The innermost section of a robot's telescopic column carries the arm, with 250 N m of bending; 50 a year. Heights are above the floor with the column down. It slides 293 mm up inside a section of 130 x 80 mm clear, whose top is at 1,068 mm with a rim reaching 12 mm down inside, whose floor is at 524 mm with 3 mm to stay free above it, and whose own side pads sit 13 mm behind centre. M24 x 1 threaded pads guide it. A nut flange of 90 x 56 mm must fit inside. The bottom plate, milled to suit, has M6 threads at 578 mm, 47 mm either side of centre, front and back. The head's pocket ends at 1,109 mm; its M6 screws lie at 1,097 mm, 35 mm either side of centre front and back, and 16 mm either side on the left.

Bending and guidance decide this tube. A section of 120 x 70 mm leaves 5 mm all round for the pads to bridge, and 5 mm walls leave 110 x 60 mm inside for the nut's flange. The walls also give each M24 x 1 pad five turns of thread.

Sawn to 582 mm, the tube runs from 527 to 1,109 mm. Its pads sit in two rows, 18 and 222 mm from the lower end. At full stroke the upper row stops 2 mm under the rim, so the upper row can't sit any higher on the tube. The side pads lie 13 mm ahead of centre and miss those of the outer section. Through the upper row's holes, 250 N m gives about 10 MPa.

A 6063 extrusion suits a constant section; each broad face has four fine grooves. Holes and threads are cut in a jig. The plate's screws are countersunk, so nothing rubs, and the tube is anodised.

The model, in CadQuery:

```python
"""Column tube 4."""

import cadquery as cq

CLEAR = {3: 3.4, 4: 4.5, 5: 5.5, 6: 6.6, 8: 9, 10: 11}
SUNK_HEAD, SUNK = 2.24, 0.25  # ISO 10642 head over thread; how far it lies under the face
TUBE_WALL = 5
TUBE = (120, 70, 527, 1109)  # width, depth, bottom, top
TUBE_GROOVES = (-26, -9, 9, 26)
TUBE_EDGE = 2
GUIDE_D = 24
GUIDE_INSET = 19
GUIDE_STAGGER = 13
GUIDE_ROWS = (18, 222)
STAGE_PLATE_T = 16
PLATE_Z, PLATE_SCREW_X = 570, 47
HEAD_SCREW_X = 35
HEAD_SCREW_Z = 1097
HEAD_SIDE_Y = 16

width, depth, low, top = TUBE


def tube_outline():
    notch = [(x + dx, dy - depth / 2) for x in TUBE_GROOVES for dx, dy in ((-1.2, 0), (0, 0.7), (1.2, 0))]
    side = [
        (-width / 2, -depth / 2 + TUBE_EDGE),
        (-width / 2 + TUBE_EDGE, -depth / 2),
        *notch,
        (width / 2 - TUBE_EDGE, -depth / 2),
        (width / 2, -depth / 2 + TUBE_EDGE),
    ]
    return side + [(-x, -y) for x, y in side]


tube = (
    cq.Workplane("XY", origin=(0, 0, low))
    .polyline(tube_outline())
    .close()
    .rect(width - 2 * TUBE_WALL, depth - 2 * TUBE_WALL)
    .extrude(top - low)
)

# The screws that hold the tube on its plate
screw_z = PLATE_Z + STAGE_PLATE_T / 2
for side in (-1, 1):
    face = cq.Plane(origin=(0, side * depth / 2, screw_z), xDir=(1, 0, 0), normal=(0, side, 0))
    tube = (
        tube.copyWorkplane(cq.Workplane(face))
        .pushPoints([(-PLATE_SCREW_X, 0), (PLATE_SCREW_X, 0)])
        .cskHole(CLEAR[6], SUNK_HEAD * 6 + 2 * SUNK, 90, depth=TUBE_WALL + 1)
    )

# The guide pads, M24 x 1
pad_x = width / 2 - GUIDE_INSET
front_pads = (
    cq.Workplane("XZ")
    .pushPoints([(x, low + z) for z in GUIDE_ROWS for x in (-pad_x, pad_x)])
    .circle(GUIDE_D / 2)
    .extrude(depth, both=True)
)
side_pads = (
    cq.Workplane("YZ")
    .pushPoints([(-GUIDE_STAGGER, low + z) for z in GUIDE_ROWS])  # so that a side pad doesn't run over the next tube's
    .circle(GUIDE_D / 2)
    .extrude(width, both=True)
)

# Head screws front and back; then the two on the left, which also hold the hose bracket
head_screws = (
    cq.Workplane("XZ")
    .pushPoints([(x, HEAD_SCREW_Z) for x in (-HEAD_SCREW_X, HEAD_SCREW_X)])
    .circle(CLEAR[6] / 2)
    .extrude(depth, both=True)
)
left_screws = (
    cq.Workplane("YZ")
    .pushPoints([(y, HEAD_SCREW_Z) for y in (-HEAD_SIDE_Y, HEAD_SIDE_Y)])
    .circle(CLEAR[6] / 2)
    .extrude(-width)
)

result = tube.cut(front_pads).cut(side_pads).cut(head_screws).cut(left_screws)
```
